- Foot that joins the guard cage of a mower to its frame; four per machine, 2,400 a year.
- Datum: the machine's middle on the ground; x outward, z up.
- Above: a 32 mm tube running fore and aft, axis at x 297, z 586. Cage and feet form one unit that lifts off.
- Below: a flat upright seat facing inward at x 332, shims included, with two M8 threads 24 mm apart, fore and aft, at z 498. The seat ends at z 513.
- Both cage and frame are welded and can be a millimetre or so out.
- Load: 2,200 N rearward on the cage; assume two feet take it all.
- Outdoors, with knocks from branches.

The foot has to step 35 mm inward between seat and tube, and be stiff fore and aft, where the push comes. A flat strap set edge-on to the push does this with one fold: 50 wide, 6 mm S235, laser-cut.

Each loaded foot takes 1,100 N at the tube, 72 mm above the bolts. That is 79,000 N mm. With both bolt holes taken out, the strap has about 1,690 mm³ there, so it sees 47 MPa in bending. The tube also stands 32 mm inward of the lower leg's middle, so the push twists the strap with 35,000 N mm, which is 64 MPa in shear. Together that comes to about 120 MPa, half of the 235 MPa at which the steel yields.

The lower leg lies flat on the seat. At z 530, clear above it, the strap leans inward by about 37° and ends under the tube, where it is welded. The fold has an 8 mm inner radius, more than the thickness, so the steel doesn't crack.

The bolt holes are 11 mm for M8. That lets the cage shift 1.5 mm any way to find its threads; flanged heads cover the wide holes.

CAD program (CadQuery, mm):

```python
"""Cage strap, drawn for the machine's left side. x and z are from the brief's datum; y runs aft from the strap's own middle."""

import math
import cadquery as cq

WIDE = {6: 9, 8: 11}  # holes under flanged heads, where one weldment meets another
TUBE = 32
RAIL_X, RAIL_Z = 297, 586
STRAP_T, STRAP_W, STRAP_KNEE, STRAP_BOLT_Z = 6, 50, 530, 498
STRAP_R = 8  # inside the bend
PAD_T = 8
STRAP_SHIM_T = 2
WALL_X = 342

x, half, tip = WALL_X - PAD_T - STRAP_SHIM_T, STRAP_W / 2, (RAIL_X + 4, RAIL_Z - TUBE / 2 + 0.4)
lean = math.atan2(x - tip[0], tip[1] - STRAP_KNEE)  # of the upper panel, from upright
inner_knee = (x - STRAP_T, STRAP_KNEE - STRAP_T * math.tan(lean / 2))
inner_tip = (tip[0] - STRAP_T * math.cos(lean), tip[1] - STRAP_T * math.sin(lean))

strap = (
    cq.Workplane("XZ")
    .polyline([
        (x, STRAP_BOLT_Z - 14),
        (x, STRAP_KNEE),
        tip,
        inner_tip,
        inner_knee,
        (x - STRAP_T, STRAP_BOLT_Z - 14),
    ])
    .close()
    .extrude(half, both=True)
)

# the bend
strap = strap.edges(cq.selectors.NearestToPointSelector((x, 0, STRAP_KNEE))).fillet(STRAP_R + STRAP_T)
strap = strap.edges(cq.selectors.NearestToPointSelector((inner_knee[0], 0, inner_knee[1]))).fillet(STRAP_R)

# the lower corners
strap = strap.edges("|X").fillet(5)

# the bolt holes
strap = (
    strap.copyWorkplane(cq.Workplane("YZ", origin=(x, 0, STRAP_BOLT_Z)))
    .pushPoints([(-12, 0), (12, 0)])
    .hole(WIDE[8], 12)
)

result = strap
```
